- Cylinder and jaw guide of a three-jaw air gripper, 0.6 MPa, 1,500 a year.
- Datum: axis and underside, z up.
- Jaws at 30°, 150°, 270°: blade 7.98 wide, wings 16 x 7 from z = 5 to 12. Each takes 165 N at z = -33.
- Cam: three arms 12 wide, 12.5 long, moving between z = 2.3 and 16.3; stem 11.95, O-ring cord 1.5.
- Piston 39.9 x 10, recessed 19 x 5.5 below, stroke 5.25, seal 40.5 outside.
- Cap 41.9, O-ring 41.6 outside, circlip DIN 472-42.
- End plate 31 x 2, M3 screws on radius 11.
- Flange on top: pilot 41.95 x 1.5 in the mouth of the 42 mm bore; M5 x 45 bolts from below, radius 26.5 at 90°, 210°, 330°; dowel (0, -26.5); air at (±7, -24.5), left for opening.
- Two magnetic switches, 6.2 wide, adjustable along z.
- Chip cover: M3 and 4 mm pin above each jaw. Two plugged M5 side ports, at 310° and 350°.

The switches need lengthwise grooves, which an extrusion gives for nothing, so the body is sawn from a grooved 62 mm bar of 6061-T6. The groove floor lies 3.3 mm from the 40 mm bore and 2.8 mm from its 41 mm step. Hoop stress at the step is 0.6 × 20.5 / 2.8 = 4.4 MPa. Under the switch grooves the wall is thinnest, 1.05 mm, behind the circlip groove. That lies above the cap's O-ring and so sees no air pressure, but its 1.6 mm shoulder holds the cap against 0.6 × π × 20.5² = 792 N. With the widths of the four switch grooves left out, the shear there is 792 / ((π × 44.5 - 4 × 6.4) × 1.6) = 4.3 MPa.

The bore steps out to 41 and then 42 mm. The opening ports lie in the first step and the circlip groove in the second, so neither seal drags over an edge on its way in.

The stem's guide rises 6 mm from the cylinder floor into the piston's recess. That makes it 9.3 mm long without a taller body.

The three T-slots are milled in one clamping, so they share one height and one centre. They leave the jaws 0.06 mm of play across the blade and over the wings' height. Hard anodising gives the sliding faces their wear layer. The bolt heads sit in open pockets 9 mm deep, and 2 mm balls close the two front drillings.

The part in CadQuery (millimetres):

```python
"""Body."""

from math import atan2, cos, degrees, hypot, radians, sin, sqrt, tan
import cadquery as cq

JAW_PROUD = 3
BODY_H = 44
BODY_D = 62
LEAD_IN = 0.3
JAW_ANGLES = (270, 30, 150)
JAW_TRAVEL = 4
JAW_W = 7.98
JAW_H = 15
WING_W, WING_H = 16, 7
SLIDE_PLAY, WING_PLAY = 0.06, 0.3
WING_SLOT_START, WING_SLOT_R = 3, 7
WING_SLOT_Z = JAW_H - WING_H - JAW_PROUD - SLIDE_PLAY / 2
RATIO, LOST_STROKE = 0.8, 0.25  # jaw travel per piston travel; the lost stroke takes up the play between cam and jaws
STROKE = JAW_TRAVEL / RATIO + LOST_STROKE
CAM_POCKET_L, CAM_POCKET_W, CAM_POCKET_R, CAM_POCKET_H = 13.5, 13, 3.2, 16.7
BORE_D, ROD_D = 40, 12
BORE_FLOOR = 20
GUIDE_D, GUIDE_TOP = 18, 26
ROD_GROOVE_Z, ROD_GROOVE_W, ROD_GROOVE_D = 22.9, 2, 14.64  # 10% squeeze
STEM_SEAT = 2.5
PISTON_WEB = 2
BORE_TOP, CAP_SEAL_D, CAP_D, STEP_CONE_H = 32.9, 41, 42, 1
CAP_Z = GUIDE_TOP + STEM_SEAT + PISTON_WEB + STROKE
CAP_H = 4.8
CAP_CONE_Z = 3.2
CLIP_GROOVE_D = 44.5
CLIP_GROOVE_W = 1.85
FACE_D, CONE = 54, 30
BOLT_ANGLES, BOLT_R, BOLT_POCKET_W, BOLT_SEAT = (330, 90, 210), 26.5, 9.5, 9
END_PLATE_D = 31
END_PLATE_T = 2
END_PLATE_PLAY = 0.2
END_SCREW_R = 11
GROOVE_ANGLES, GROOVE_FLOOR, GROOVE_LIP, GROOVE_W, GROOVE_MOUTH = (70, 110, 190, 230), 23.3, 27, 6.4, 5
OPEN_PORT_Z, CLOSE_PORT_Z = 35, 18
SIDE_PORTS = ((310, OPEN_PORT_Z), (350, CLOSE_PORT_Z))
SIDE_SPOT_D, SIDE_SPOT_R, FRONT_SPOT_D, FRONT_SPOT_Y = 9, 30.3, 9, -29.4
COVER_SCREW_Z, COVER_PIN_Z = 26, 18
RISER_X, RISER_Y = 7, -24.5  # air risers behind the ball plugs
FRONT_PORTS = ((-RISER_X, OPEN_PORT_Z), (RISER_X, CLOSE_PORT_Z))
FLOOR_PORT_R = 17.5
FLOOR_PORT_Y = -sqrt(FLOOR_PORT_R**2 - RISER_X**2)
GALLERY_D, BALL_SEAT_D, BALL_SEAT_DEPTH = 1.85, 1.95, 1.4  # each ball is pressed into a reamed seat, up to its shoulder
M5_CLEAR = 5.5
DOWEL_D, DOWEL_L = 3, 6
BODY_DOWEL = (0, -BOLT_R)
UP = (0, 0, 1)
DOWN = (0, 0, -1)
BACK = (0, 1, 0)
PITCH = {2: 0.4, 2.5: 0.45, 3: 0.5, 4: 0.7, 5: 0.8, 8: 1}  # M8 is the fine thread, not used in this part
OUT = 40  # a length that runs clear of any piece


class Drilled:
    """A hole: its mouth, direction, diameter and full depth. A tapped or reamed one has that size to the depth `sized`."""

    def __init__(self, at, along, d, depth, kind="plain", sized=0):
        self.at = at
        self.along = along
        self.d = d
        self.depth = depth
        self.kind = kind  # plain, flat, tapped or reamed
        self.sized = sized

    @property
    def core(self):
        return round(self.d - {"tapped": PITCH.get(self.d), "reamed": 0.2}.get(self.kind, 0), 2)


def polar(r, angle, z=None):
    xy = (r * cos(radians(angle)), r * sin(radians(angle)))
    return xy if z is None else (*xy, z)


def inward(angle):
    return polar(-1, angle, 0)


def dowel_seat(xy, z, along):
    return Drilled((*xy, z), along, DOWEL_D, DOWEL_L / 2 + 0.9, "reamed", DOWEL_L / 2 + 0.3)


def ball_seats(galleries):
    return [Drilled(hole.at, hole.along, BALL_SEAT_D, BALL_SEAT_DEPTH) for hole in galleries]


BODY_BOLT_HOLES = [Drilled(polar(BOLT_R, a, BODY_H), DOWN, M5_CLEAR, BODY_H - BOLT_SEAT + 0.5) for a in BOLT_ANGLES]
END_SCREW_HOLES = [Drilled(polar(END_SCREW_R, a, END_PLATE_T), UP, 3, 8.5, "tapped", 7) for a in BOLT_ANGLES]
COVER_THREADS = [Drilled(polar(BODY_D / 2, a, COVER_SCREW_Z), inward(a), 3, 7, "tapped", 5) for a in JAW_ANGLES]
COVER_PIN_HOLES = [Drilled(polar(BODY_D / 2, a, COVER_PIN_Z), inward(a), 4, 4) for a in JAW_ANGLES]
SIDE_SPOTS = [Drilled(polar(BODY_D / 2, a, z), inward(a), SIDE_SPOT_D, BODY_D / 2 - SIDE_SPOT_R, "flat") for a, z in SIDE_PORTS]
SIDE_THREADS = [Drilled(polar(SIDE_SPOT_R, a, z), inward(a), 5, 7.6, "tapped", 6.3) for a, z in SIDE_PORTS]
SIDE_AIRWAYS = [Drilled(polar(SIDE_SPOT_R, a, z), inward(a), 1.5, SIDE_SPOT_R - FLOOR_PORT_R + 0.5) for a, z in SIDE_PORTS]
FRONT_SPOTS = [Drilled((x, -BODY_D / 2, z), BACK, FRONT_SPOT_D, BODY_D / 2 + FRONT_SPOT_Y, "flat") for x, z in FRONT_PORTS]
FRONT_AIRWAYS = [Drilled((x, FRONT_SPOT_Y, z), BACK, GALLERY_D, FLOOR_PORT_Y - FRONT_SPOT_Y + 0.5) for x, z in FRONT_PORTS]
BODY_RISERS = [Drilled((x, RISER_Y, BODY_H), DOWN, 2.5, BODY_H - z + 1.2) for x, z in FRONT_PORTS]
FLOOR_PORTS = [Drilled((*xy, BORE_FLOOR), DOWN, 2.5, BORE_FLOOR - CLOSE_PORT_Z + 1.2, "flat") for xy in ((RISER_X, FLOOR_PORT_Y), polar(FLOOR_PORT_R, SIDE_PORTS[1][0]))]
BODY_DOWEL_HOLES = [dowel_seat(BODY_DOWEL, BODY_H, DOWN)]


def drill(piece, holes, mouth=0.0):
    """Takes holes out of the piece; mouth is the chamfer at their entry."""
    for hole in holes:
        start = cq.Workplane(cq.Plane(origin=hole.at, normal=hole.along))
        clear = 0.3 if hole.kind == "plain" else 0  # a mouth on a curved wall is cleared
        piece = piece.cut(start.workplane(offset=-clear).circle(hole.core / 2).extrude(hole.depth + clear))
        if hole.sized:
            piece = piece.cut(start.circle(hole.d / 2).extrude(hole.sized))
        if mouth:
            cone = cq.Solid.makeCone(hole.d / 2 + mouth, hole.d / 2, mouth, cq.Vector(*hole.at), cq.Vector(*hole.along))
            piece = piece.cut(cq.Workplane(obj=cone))
    return piece


def turned(*points):
    """A solid turned about Z from a section through (radius, height) points."""
    return cq.Workplane("XZ").polyline(points).close().revolve(360, (0, 0, 0), (0, 1, 0))


def ring_groove(d0, d1, z, width):
    return turned((d0 / 2, z), (d1 / 2, z), (d1 / 2, z + width), (d0 / 2, z + width))


def cap_step():
    """The cone that leads the cap's O-ring in and that the cap then rests on, in the cap's heights."""
    return [(CAP_SEAL_D / 2, CAP_CONE_Z), (CAP_D / 2, CAP_CONE_Z + STEP_CONE_H)]


def groove_section(floor, mouth):
    """A switch groove along +x."""
    wide, narrow = GROOVE_W / 2, GROOVE_MOUTH / 2
    side = [(floor, wide), (GROOVE_LIP, wide), (GROOVE_LIP + wide - narrow, narrow), (mouth, narrow)]
    return [(x, -y) for x, y in side] + side[::-1]


def cam_pocket():
    """Three arms, rounded at their roots and tips."""
    tip_r = hypot(CAM_POCKET_L, CAM_POCKET_W / 2)
    tip_angle = degrees(atan2(CAM_POCKET_W / 2, CAM_POCKET_L))
    points = []
    for angle in JAW_ANGLES:
        points += [polar(tip_r, angle - tip_angle), polar(tip_r, angle + tip_angle), polar(CAM_POCKET_W / sqrt(3), angle + 60)]
    return cq.Workplane("XY").polyline(points).close().extrude(CAM_POCKET_H).edges("|Z").fillet(CAM_POCKET_R)


def cut_at(piece, tool, angles):
    """Cuts a tool that lies along +x out of the piece at each angle about Z."""
    for angle in angles:
        piece = piece.cut(tool.rotate((0, 0, 0), (0, 0, 1), angle))
    return piece


# The extruded section, with its four switch grooves
body = cq.Workplane("XY").circle(BODY_D / 2).extrude(BODY_H)
switch_groove = cq.Workplane("XY").polyline(groove_section(GROOVE_FLOOR, OUT)).close().extrude(BODY_H)
body = cut_at(body, switch_groove, GROOVE_ANGLES)
body = body.cut(turned((FACE_D / 2, 0), (OUT, 0), (OUT, (OUT - FACE_D / 2) * tan(radians(CONE)))))

# Rod guide, cylinder and the two steps for the cap, each with its lead-in
body = body.cut(turned(
    (0, 0), (ROD_D / 2, 0), (ROD_D / 2, GUIDE_TOP - LEAD_IN), (ROD_D / 2 + LEAD_IN, GUIDE_TOP), (GUIDE_D / 2, GUIDE_TOP), (GUIDE_D / 2, BORE_FLOOR),
    (BORE_D / 2, BORE_FLOOR), (BORE_D / 2, BORE_TOP), (CAP_SEAL_D / 2, BORE_TOP + STEP_CONE_H), *[(r, CAP_Z + z) for r, z in cap_step()],
    (CAP_D / 2, BODY_H - 2 * LEAD_IN), (CAP_D / 2 + LEAD_IN, BODY_H), (0, BODY_H)))
body = body.cut(ring_groove(ROD_D, ROD_GROOVE_D, ROD_GROOVE_Z, ROD_GROOVE_W))
body = body.cut(ring_groove(CAP_D, CLIP_GROOVE_D, CAP_Z + CAP_H, CLIP_GROOVE_W))

# End plate recess and cam pocket
body = body.cut(cq.Workplane("XY").circle((END_PLATE_D + END_PLATE_PLAY) / 2).extrude(END_PLATE_T))
body = body.cut(cam_pocket())
body = body.cut(turned((0, CAM_POCKET_H), (ROD_D / 2 + LEAD_IN, CAM_POCKET_H), (ROD_D / 2, CAM_POCKET_H + LEAD_IN), (0, CAM_POCKET_H + LEAD_IN)))

# T-slots; the ledges are chamfered to clear the jaws' ground corners
half = (JAW_W + SLIDE_PLAY) / 2
flank = [(half, 0), (half, WING_SLOT_Z - LEAD_IN), (half + LEAD_IN, WING_SLOT_Z)]
jaw_slot = cq.Workplane("YZ").polyline(flank + [(-y, z) for y, z in flank[::-1]]).close().extrude(OUT)
body = cut_at(body, jaw_slot, JAW_ANGLES)
wing_slot = (
    cq.Workplane("XY", origin=(WING_SLOT_START, 0, WING_SLOT_Z))
    .box(OUT, WING_W + WING_PLAY, WING_H + SLIDE_PLAY, centered=(False, True, False))
    .edges("|Z").fillet(WING_SLOT_R)
)
body = cut_at(body, wing_slot, JAW_ANGLES)

# Open pockets for the bolt heads
bolt_pocket = (
    cq.Workplane("XY")
    .center(BODY_D / 2, 0)
    .slot2D(2 * (BODY_D / 2 - BOLT_R) + BOLT_POCKET_W, BOLT_POCKET_W)
    .extrude(BOLT_SEAT)
)
body = cut_at(body, bolt_pocket, BOLT_ANGLES)

body = drill(body, BODY_BOLT_HOLES + END_SCREW_HOLES + COVER_PIN_HOLES + FRONT_SPOTS)
body = drill(body, SIDE_SPOTS, BODY_D / 2 - SIDE_SPOT_R)
body = drill(body, SIDE_THREADS + COVER_THREADS + BODY_DOWEL_HOLES, LEAD_IN)
body = drill(body, BODY_RISERS + FLOOR_PORTS + SIDE_AIRWAYS + FRONT_AIRWAYS + ball_seats(FRONT_AIRWAYS))

result = body
```
